Design the rear end of a servo motor: bearing support, encoder room and connector platform in one. Datum: the joint face with the housing, rearward positive, y up.

- Housing: 98.4 mm square outside, its corners cut back to 101.2 mm round beyond x, y = ±30.8, with four side grooves, 3 mm deep, at y = ±11.8 to ±21.6; 90 mm bore, O-ring of 1.5 mm cord; M4 threads at (±45.2, 26.8) and (±26.8, −45.2).
- Bearing 40 × 12 mm, from −15.4 to −3.4; it must slide. A 39.6 mm wave spring, 1.9 mm high, sits behind it.
- Encoder: 48 mm diameter, from 8.9 mm; its 12 mm shaft meets the motor's at −1.4 mm, and its plug reaches 33.1 mm. Its spring mount needs M3 threads at x = ±33, 13.5 mm back.
- Two winding plugs, up to 10.4 mm across, pass at (±24.2, −24.2).
- Two connectors stand at y = 49.2, x = ±22, 17.5 mm back: M3 screws on a 22.6 mm square, 15 mm lead holes.
- A sealed lid has M4 clearance holes at (±32.7, 37.5) and (±43.2, −21.5).
- One M4 earth point.

Load: 300 N radial. Dusty air. 4,000 a year.

So many walls, posts and openings call for a die-casting, in A380. It parts at the front of the flange, and a slide cores the connector holes.

A 4.5 mm web separates motor from encoder. In front of it, a 48 mm hub leaves 4 mm round the bearing seat. The seat is 40.02 mm, so the outer ring slides under the spring. Seat and 89.98 mm spigot are turned in one holding, which keeps the shaft true to the housing.

Behind the web, the room is 30.8 mm deep, which clears the encoder's plug by 1.7 mm. Two posts, tied to the side walls, carry the encoder's mount, and a boss takes the earth screw. Two 12.2 mm windows let the winding plugs through.

The top is milled flat for the connectors. Ribs inside keep their inner screw holes blind, so dust cannot enter there. The lid's groove is 1.1 mm deep for a 1.5 mm cord.

The part in CadQuery (millimetres):

```python
"""Rear cap."""

import math
import cadquery as cq

SQUARE = 98.4
HALF = SQUARE / 2
STOCK = 0.5  # on the machined faces of the die castings
LEAD_IN = 0.5
CLEAR_M4 = 4.5
RIB_OUT = 30.8
BORE_D = 90  # of the housing
TIE_NEAR, TIE_FAR = 26.8, 45.2  # screws into the housing; their heads stand clear of the cap's cast walls
REAR_TIES = [(TIE_FAR, TIE_NEAR), (-TIE_FAR, TIE_NEAR), (TIE_NEAR, -TIE_FAR), (-TIE_NEAR, -TIE_FAR)]
SPIGOT_D, SPIGOT_IN, SPIGOT_L = BORE_D - 0.02, 83, 6  # a transition fit, drawn in by the case screws: it centres the rotor in the stator
SEAL_GROOVE_D, SEAL_GROOVE_W, SEAL_LAND = 87.7, 2, 2
BOSS_D, RIB_T, ROOT_R = 8.5, 3, 0.8
CAP_L, CAP_WEB = 34.8, 4
CAP_FLANGE = [(37.9, 50.2, 0.5), (37.9, 30.8, 3), (HALF, RIB_OUT, 1), (HALF, -RIB_OUT, 1), (40.1, -RIB_OUT, 4), (RIB_OUT, -40.1, 4), (RIB_OUT, -HALF, 2)]
CAP_FRONT = [(37.6, 50, 0.5), (37.6, 29.2, 1.5), (43.6, 22.2, 1.5), (48.7, 22.2, 2), (49, 14, 0), (49, -14, 0), (48.7, -30.5, 2), (36.4, -30.5, 1.5), (22.2, -43.6, 1.5), (22.2, -49, 2)]
CAP_REAR = [(37, 49.4, 0.5), (37, 28.9, 1.5), (43.2, 21.6, 1.5), (47.8, 21.6, 2), (48.4, 15, 0), (48.4, -15, 0), (47.8, -26, 3), (40.4, -26, 1.5), (21.6, -43.3, 1.5), (21.6, -48.4, 2)]
RUN_OUT_FRONT = [(45.4, 21.3, 0), (52, 21.3, 0), (52, 10.8, 0), (49.3, 10.8, 0)]  # the housing's side grooves end in ramps on the cap's flange
RUN_OUT_REAR = [(49.4, 20.9, 0), (51.5, 20.9, 0), (51.5, 11.2, 0), (49.4, 11.2, 0)]
CAP_ROOM = [(26.6, 44.2, 3), (26.6, 33.6, 6), (43.8, 14.5, 6), (43.8, -12, 4), (37.2, -18, 6), (37.2, -23, 4), (14.6, -43.8, 6)]
COVER_SCREWS = [(sx * x, y) for x, y in ((32.7, 37.5), (43.2, -21.5)) for sx in (1, -1)]
COVER_THREAD, COVER_DRILL, COVER_LEAD_D, COVER_LEAD_DEEP = 8, 10.5, 3, 8.5  # the holes' leads are cored
BOSS_CORES = [(32.6, 35.6, 4.8, 14, 2.6), (43.3, -23.3, 5.6, 21, 2.1)]  # hollows in the front of their bosses: x, y, diameter, depth, draft
COVER_GROOVE_OUT, COVER_GROOVE_W, COVER_GROOVE_DEEP = 2.1, 2.1, 1.1  # its middle lies outside the room
REAR_BEARING = (17, 40, 12, 24.4)  # 6203
REAR_SEAT_D = REAR_BEARING[1] + 0.02  # the outer ring slides
REAR_HUB_D, REAR_HUB_L, REAR_RELIEF_D, SHAFT_HOLE = 48, 16, 31, 20
REAR_SEAT_FLOOR = -1.5
WINDOW_D = 12.2  # the stator's two plugs pass the web here
EARTH_X, EARTH_Y, EARTH_TOP, EARTH_THREAD, EARTH_DRILL = -4, 33.5, 12, 7, 9.2
POST_X, POST_D, POST_TOP, POST_THREAD, POST_DRILL = 33, 8, 13.5, 7, 9  # carry the encoder's flexure
PLUG_Z, PLUG_X, PLUG_HOLE, PLUG_HOLE_DEEP = 17.5, 22, 15, 19  # the connectors' swivel axes
PLUG_SCREW_SQUARE, PLUG_THREAD, PLUG_DRILL, PLUG_CORE_D, SLIDE_GAP = 22.6, 7, 7.8, 2.65, 3
PLUG_RIB_W, PLUG_RIB_Y, PLUG_RIB_TOP = 6.8, 38.9, 31.4  # ribs inside keep the inner screw holes blind
TEETH, FIRST_TOOTH = 12, 225
TOOTH_STEP = 360 / TEETH
HEADER_Y = 34.2
MOTOR_TOOTH = 0
SENSOR_TOOTH = 9


def level(z):
    """A workplane at height z."""
    return cq.Workplane("XY", origin=(0, 0, z))


def revolved(*points):
    """A profile of (diameter, z) points, revolved about z."""
    return cq.Workplane("XZ").polyline([(d / 2, z) for d, z in points]).close().revolve(360, (0, 0, 0), (0, 1, 0))


def outline(corners, z=0, mirrored=True):
    """A wire through (x, y, radius) corners, which are its right half if mirrored."""
    if mirrored:
        corners = [*corners, *[(-x, y, r) for x, y, r in reversed(corners)]]
    points = [cq.Vector(x, y, z) for x, y, _ in reversed(corners)]
    face = cq.Face.makeFromWires(cq.Wire.makePolygon(points, close=True))
    for x, y, r in corners:
        if r:
            corner = min(face.Vertices(), key=lambda v: (v.Center() - cq.Vector(x, y, z)).Length)
            face = face.fillet2D(r, [corner])
    return face.outerWire()


def drafted_pins(plane, places, d, length, draft):
    """Round pins of diameter d at the workplane, narrower toward their far ends; a negative length points them down."""
    tip = d / 2 - abs(length) * math.tan(math.radians(draft))
    pin = cq.Solid.makeCone(d / 2, tip, abs(length), cq.Vector(0, 0, 0), cq.Vector(0, 0, math.copysign(1, length)))
    return plane.pushPoints(places).eachpoint(lambda loc: pin.moved(loc), True)


def drill_point(d):
    return d / 2 / math.tan(math.radians(59))


def tapped_hole(d, pitch, thread, drill):
    """A blind tapped hole from z = 0 downward: thread at its major diameter, then the tap drill and its point."""
    core = d - pitch
    return revolved((0, 0), (d, 0), (d, -thread), (core, -thread), (core, -drill), (0, -drill - drill_point(core))).val()


def floor_edges(body, z, outside, inside=0):
    """The edges at height z between two diameters, where walls, ribs and bosses stand on a floor."""
    return body.edges().filter(
        lambda e: all(abs(p.z - z) < 0.01 and inside - 2 < 2 * math.hypot(p.x, p.y) < outside + 2
                      for p in (e.startPoint(), e.positionAt(0.5), e.endPoint())))


def spigot(way, z):
    """The turned outside of a spigot that starts at z and points along way, as (diameter, z) from its root to its tip."""
    steps = [(SPIGOT_D, 0), (SPIGOT_D, SEAL_LAND), (SEAL_GROOVE_D, SEAL_LAND), (SEAL_GROOVE_D, SEAL_LAND + SEAL_GROOVE_W), (SPIGOT_D, SEAL_LAND + SEAL_GROOVE_W),
             (SPIGOT_D, SPIGOT_L - LEAD_IN), (SPIGOT_D - 2 * LEAD_IN, SPIGOT_L)]
    return [(d, z + way * s) for d, s in steps]


def plug_screw_places():
    """(x, z) on the cap's top."""
    return [(sx * PLUG_X + dx * PLUG_SCREW_SQUARE / 2, PLUG_Z + dz * PLUG_SCREW_SQUARE / 2) for sx in (-1, 1) for dx in (1, -1) for dz in (1, -1)]


def platform_cores():
    """The pins of the die's slide, which core the ways for the leads and the screw holes."""
    slide = cq.Workplane("XZ", origin=(0, HALF + SLIDE_GAP, 0))
    ways = drafted_pins(slide, [(PLUG_X, PLUG_Z), (-PLUG_X, PLUG_Z)], PLUG_HOLE - STOCK, SLIDE_GAP + PLUG_HOLE_DEEP - STOCK, 2.2)
    screws = drafted_pins(slide, plug_screw_places(), PLUG_CORE_D, SLIDE_GAP + PLUG_THREAD - STOCK, 0.5)
    return ways.add(screws)


def groove_run_outs():
    """The four lugs of the die's front half that form the ramps."""
    lug = cq.Solid.makeLoft([outline(RUN_OUT_FRONT, -STOCK, mirrored=False), outline(RUN_OUT_REAR, CAP_WEB, mirrored=False)], True)
    return cq.Workplane(obj=lug).mirror("YZ", union=True).mirror("XZ", union=True)


def header_place(k):
    """The stator's teeth count anticlockwise, seen from the rear; the winding plugs stand in line with two of them."""
    angle = math.radians(FIRST_TOOTH + k * TOOTH_STEP)
    return -HEADER_Y * math.sin(angle), HEADER_Y * math.cos(angle)


def rear_cap_casting():
    """As it leaves the die, which parts at the front of the flange."""
    parting, end, hub_end, spigot_end = -STOCK, CAP_L + STOCK, -REAR_HUB_L - STOCK, -SPIGOT_L - STOCK
    seat = REAR_SEAT_D - 2 * STOCK
    casting = cq.Workplane("XY").add(outline(CAP_FLANGE, parting)).toPending().extrude(CAP_WEB - parting, taper=2)
    casting = casting.union(cq.Workplane(obj=cq.Solid.makeLoft([outline(CAP_FRONT, parting), outline(CAP_REAR, end)], True)))
    casting = casting.cut(cq.Workplane("XY").add(outline(CAP_ROOM, end)).toPending().extrude(CAP_WEB - end, taper=1.8))  # encoder room

    # posts for the flexure, tied to the wall
    ties = (
        cq.Workplane("XY", origin=(POST_X + POST_D / 2 + 2, 0, CAP_WEB))
        .slot2D(POST_D - 2 + RIB_T + 1, RIB_T + 1)
        .extrude(POST_TOP - CAP_WEB - 2, taper=3)
        .mirror("YZ", union=True)
    )
    casting = casting.union(ties)
    casting = casting.union(drafted_pins(level(CAP_WEB), [(POST_X, 0), (-POST_X, 0)], POST_D + 1, POST_TOP + STOCK - CAP_WEB, 3))

    # ribs behind the connectors' inner screws
    rib_l = HALF - PLUG_RIB_Y - 1
    ribs = (
        cq.Workplane("XY", origin=(PLUG_X - PLUG_SCREW_SQUARE / 2, PLUG_RIB_Y + rib_l / 2, CAP_WEB))
        .placeSketch(cq.Sketch().rect(PLUG_RIB_W, rib_l).vertices().fillet(PLUG_RIB_W / 3))
        .extrude(PLUG_RIB_TOP - CAP_WEB, taper=1)
        .mirror("YZ", union=True)
    )
    casting = casting.union(ribs)
    casting = casting.union(drafted_pins(level(CAP_WEB), [(EARTH_X, EARTH_Y)], BOSS_D + 1, EARTH_TOP + STOCK - CAP_WEB, 3))  # earth boss
    casting = casting.faces(cq.selectors.NearestToPointSelector((0, 0, CAP_WEB))).edges().fillet(ROOT_R)

    casting = casting.union(revolved((SPIGOT_IN - 0.8, parting), (SPIGOT_D + 1.4, parting), (SPIGOT_D + 0.8, spigot_end), (SPIGOT_IN, spigot_end)))
    casting = casting.union(revolved((0, parting), (REAR_HUB_D + 1, parting), (REAR_HUB_D, hub_end), (0, hub_end)))  # bearing hub
    casting = floor_edges(casting, parting, SPIGOT_D, REAR_HUB_D).fillet(ROOT_R)
    casting = casting.cut(revolved((0, hub_end), (seat + 0.4, hub_end), (seat - 0.8, REAR_SEAT_FLOOR - STOCK), (REAR_RELIEF_D + 0.2, REAR_SEAT_FLOOR - STOCK),
                                   (REAR_RELIEF_D, parting), (SHAFT_HOLE, parting), (SHAFT_HOLE + 0.8, CAP_WEB), (0, CAP_WEB)))  # cored seat
    casting = (
        floor_edges(casting, REAR_SEAT_FLOOR - STOCK, seat, seat)
        .add(floor_edges(casting, parting, REAR_RELIEF_D, REAR_RELIEF_D))
        .fillet(STOCK)
    )

    windows = [header_place(MOTOR_TOOTH), header_place(SENSOR_TOOTH)]
    casting = casting.cut(drafted_pins(level(parting), windows, WINDOW_D, CAP_WEB + ROOT_R - parting, -5))
    casting = casting.cut(groove_run_outs())
    for x, y, d, deep, draft in BOSS_CORES:
        casting = casting.cut(drafted_pins(level(parting - 1), [(x, y), (-x, y)], d, deep + 1, draft))
    casting = casting.cut(drafted_pins(level(end), COVER_SCREWS, COVER_LEAD_D, -COVER_LEAD_DEEP, 1.6))
    return casting.cut(platform_cores())


far = 2 * SQUARE
platform = cq.Workplane("ZX", origin=(0, HALF, 0))
cap = rear_cap_casting()
cap = cap.cut(revolved((far, 0), *spigot(-1, 0), (SPIGOT_IN - 1, -SPIGOT_L), (SPIGOT_IN - 1, -REAR_HUB_L), (REAR_SEAT_D + 2 * LEAD_IN, -REAR_HUB_L),
                       (REAR_SEAT_D, LEAD_IN - REAR_HUB_L), (REAR_SEAT_D, REAR_SEAT_FLOOR), (0, REAR_SEAT_FLOOR), (0, -CAP_L), (far, -CAP_L)))  # turned faces
cap = cap.cut(level(CAP_L).rect(far, far).extrude(far))  # cover face
cap = cap.cut(cq.Workplane("ZX", origin=(0, HALF, 0)).rect(far, far).extrude(far))  # connector platform

# spot faces
for x, y, z in ((POST_X, 0, POST_TOP), (-POST_X, 0, POST_TOP), (EARTH_X, EARTH_Y, EARTH_TOP)):
    cap = cap.cut(cq.Workplane("XY", origin=(x, y, z)).circle(BOSS_D / 2 + 1).extrude(2 * STOCK))

room = outline(CAP_ROOM, CAP_L)
groove_outside = room.offset2D(COVER_GROOVE_OUT + COVER_GROOVE_W / 2)[0]
groove_inside = room.offset2D(COVER_GROOVE_OUT - COVER_GROOVE_W / 2)[0]
groove = (
    cq.Workplane("XY").add(groove_outside).toPending().extrude(-COVER_GROOVE_DEEP)
    .cut(cq.Workplane("XY").add(groove_inside).toPending().extrude(-COVER_GROOVE_DEEP))
)
cap = cap.cut(groove)

cap = cap.cut(level(-CAP_WEB).pushPoints(REAR_TIES).circle(CLEAR_M4 / 2).extrude(2 * CAP_WEB))
for hole, plane, places in ((tapped_hole(4, 0.7, COVER_THREAD, COVER_DRILL), level(CAP_L), COVER_SCREWS),
                            (tapped_hole(3, 0.5, POST_THREAD, POST_DRILL), level(POST_TOP), [(POST_X, 0), (-POST_X, 0)]),
                            (tapped_hole(4, 0.7, EARTH_THREAD, EARTH_DRILL), level(EARTH_TOP), [(EARTH_X, EARTH_Y)]),
                            (tapped_hole(3, 0.5, PLUG_THREAD, PLUG_DRILL), platform, [(z, x) for x, z in plug_screw_places()])):
    cap = cap.cut(plane.pushPoints(places).eachpoint(lambda loc: hole.moved(loc), True))
cap = cap.cut(
    cq.Workplane("XZ", origin=(0, HALF, 0))
    .pushPoints([(PLUG_X, PLUG_Z), (-PLUG_X, PLUG_Z)])
    .circle(PLUG_HOLE / 2)
    .extrude(PLUG_HOLE_DEEP)
)

result = cap
```
